This part joins a servo motor to its gearbox and carries front bearing and shaft seal. Depths run from the mounting face.

- Gearbox: 70 mm square face, 60 j6 pilot 2.5 mm high, four M5 screws on a 75 mm circle at 45 degrees.
- Seal: 24 mm outside, 7 mm wide, flush with the pilot's end.
- Bearing: 35 x 11 mm, front at 7.2 mm, free to slide; a 34.6 mm wave washer, 1.7 mm high, presses it rearward. Load 467 N.
- The shaft's circlip sweeps 21.5 mm from 6.2 mm on.
- Stator housing: face at 9 mm, 62 mm bore, M4 threads on a 70 mm circle at 30, 120, 210 and 300 degrees, 3 mm dowel at 330, 3 mm proud.
- The winding reaches 14.8 mm from R22.8 to R29.6, sloping back inward at 45 degrees.
- Peak torque 13 N m; oil in front, coolant outside; 2,000 a year.

Nearly every face that matters is round and needs a close fit, so I turn the part from square 6061-T6 bar. A casting would need the same cuts and a die as well.

Pilot and seal seat are turned from the front, spigot and bearing pocket from behind. A 1 mm wall between them, bored to 22 mm, backs the wave washer and clears the circlip. The pocket has 0.01 mm of play, so the bearing can slide, and 2.5 mm of hub round it.

The M4 heads sink into 4.5 mm counterbores, below the mounting face and 1 mm clear of the pilot. The O-ring groove leaves 1.2 mm for a 1.5 mm cord, a 20 percent squeeze.

A ring pocket, 40 to 55 mm across, opens toward the winding, and a 1.5 mm chamfer on the hub follows the winding's flare. The spigot's end stays 0.8 mm from the winding, which is tight. The corners are turned to 94 mm.

CAD program (CadQuery, mm):

```python
"""Front flange."""

import math
import cadquery as cq

SIDE = 70
FLANGE_T = 9
LEAD_IN, EDGE_BREAK = 0.5, 0.3
SPIGOT_FIT = 0.08
BEARING_FIT = 0.01
CLEARANCE = {3: 3.4, 4: 4.5}
FLANGE_CORNER_D = 94
PILOT_D, PILOT_H = 60, 2.5
MOUNT_PCD, MOUNT_HOLE_D, MOUNT_ANGLE = 75, 5.5, 45
FLANGE_SCREW_PCD = 70
FLANGE_SCREW_ANGLE = 30
FLANGE_CBORE_D, FLANGE_CBORE_DEPTH = 8, 4.5
FRONT_HUB_D, FRONT_HUB_X, HUB_CHAMFER = 40, 18, 1.5
FLANGE_POCKET_D, FLANGE_POCKET_X = 55, 9  # ring pocket that faces the end winding
WALL_BORE_D = 22  # the shaft's way through the wall between seal and bearing, wider than the shaft's circlip
SEAL_D = 24
SEAL_W = 7
SEAL_X = SEAL_W - PILOT_H
SPIGOT_L = 5
RING_GROOVE_W = 2
RING_GROOVE_DEPTH = 1.2
RING_LAND = 1.3
DOWEL_ANGLE = 330
DOWEL_HOLE_D, DOWEL_HOLE_DEPTH = 3.1, 3.5
FRONT_BORE_D = 62
FRONT_BEARING = (15, 35, 11, 21.4, 5.95)
WAVE_X = 5.5


def polar(radius, angle):
    return radius * math.cos(math.radians(angle)), radius * math.sin(math.radians(angle))


def turned(*points):
    """A solid revolved about z, from (diameter, z) points."""
    return cq.Workplane("XZ").polyline([(d / 2, z) for d, z in points]).close().revolve(360, (0, 0, 0), (0, 1, 0))


def spigot_outline(bore, face, way):
    """(diameter, z) along a spigot with its O-ring groove, from the tip to the face that it stands on."""
    d, root = bore - SPIGOT_FIT, bore - 2 * RING_GROOVE_DEPTH
    steps = [(d - 2 * LEAD_IN, SPIGOT_L), (d, SPIGOT_L - LEAD_IN), (d, RING_LAND + RING_GROOVE_W), (root, RING_LAND + RING_GROOVE_W),
             (root, RING_LAND), (d, RING_LAND), (d, 0)]
    return [(diameter, face + way * z) for diameter, z in steps]


def around(radius, count, first):
    return [polar(radius, first + 360 * k / count) for k in range(count)]


MOUNT_HOLES = around(MOUNT_PCD / 2, 4, MOUNT_ANGLE)
FLANGE_SCREWS = around(FLANGE_SCREW_PCD / 2, 4, FLANGE_SCREW_ANGLE)
FRONT_DOWEL = polar(FLANGE_SCREW_PCD / 2, DOWEL_ANGLE)

bearing_d, back = FRONT_BEARING[1], FLANGE_T + SPIGOT_L
flange = (
    cq.Workplane("XY")
    .box(SIDE, SIDE, FLANGE_T, centered=(True, True, False))
    .intersect(turned((0, 0), (FLANGE_CORNER_D - 2 * LEAD_IN, 0), (FLANGE_CORNER_D, LEAD_IN), (FLANGE_CORNER_D, FLANGE_T), (0, FLANGE_T)))
    .union(turned((0, -PILOT_H), (PILOT_D - 2 * LEAD_IN, -PILOT_H), (PILOT_D, LEAD_IN - PILOT_H), (PILOT_D, 0), (0, 0)))
    .union(turned((0, back), *spigot_outline(FRONT_BORE_D, FLANGE_T, 1), (0, FLANGE_T)))
)
pocket = cq.Workplane("XY", origin=(0, 0, FLANGE_POCKET_X)).circle(FLANGE_POCKET_D / 2).extrude(SPIGOT_L)
hub = (
    cq.Workplane("XY", origin=(0, 0, FLANGE_POCKET_X))
    .circle(FRONT_HUB_D / 2)
    .extrude(FRONT_HUB_X - FLANGE_POCKET_X)
    .faces(">Z")
    .edges()
    .chamfer(HUB_CHAMFER)
)
flange = flange.cut(pocket).union(hub)

# seal seat, wall, and the pocket in which the front bearing slides
flange = flange.cut(
    turned((0, -PILOT_H), (SEAL_D + 2 * EDGE_BREAK, -PILOT_H), (SEAL_D, EDGE_BREAK - PILOT_H), (SEAL_D, SEAL_X),
           (WALL_BORE_D, SEAL_X), (WALL_BORE_D, WAVE_X), (bearing_d + BEARING_FIT, WAVE_X),
           (bearing_d + BEARING_FIT, FRONT_HUB_X - LEAD_IN), (bearing_d + 2 * LEAD_IN, FRONT_HUB_X), (0, FRONT_HUB_X))
)

mount_holes = cq.Workplane("XY").pushPoints(MOUNT_HOLES).circle(MOUNT_HOLE_D / 2).extrude(FLANGE_T)
screw_holes = cq.Workplane("XY").pushPoints(FLANGE_SCREWS).circle(CLEARANCE[4] / 2).extrude(FLANGE_T)
screw_heads = cq.Workplane("XY").pushPoints(FLANGE_SCREWS).circle(FLANGE_CBORE_D / 2).extrude(FLANGE_CBORE_DEPTH)
dowel_hole = cq.Workplane("XY", origin=(*FRONT_DOWEL, FLANGE_T)).circle(DOWEL_HOLE_D / 2).extrude(-DOWEL_HOLE_DEPTH)

result = flange.cut(mount_holes).cut(screw_holes).cut(screw_heads).cut(dowel_hole)
```
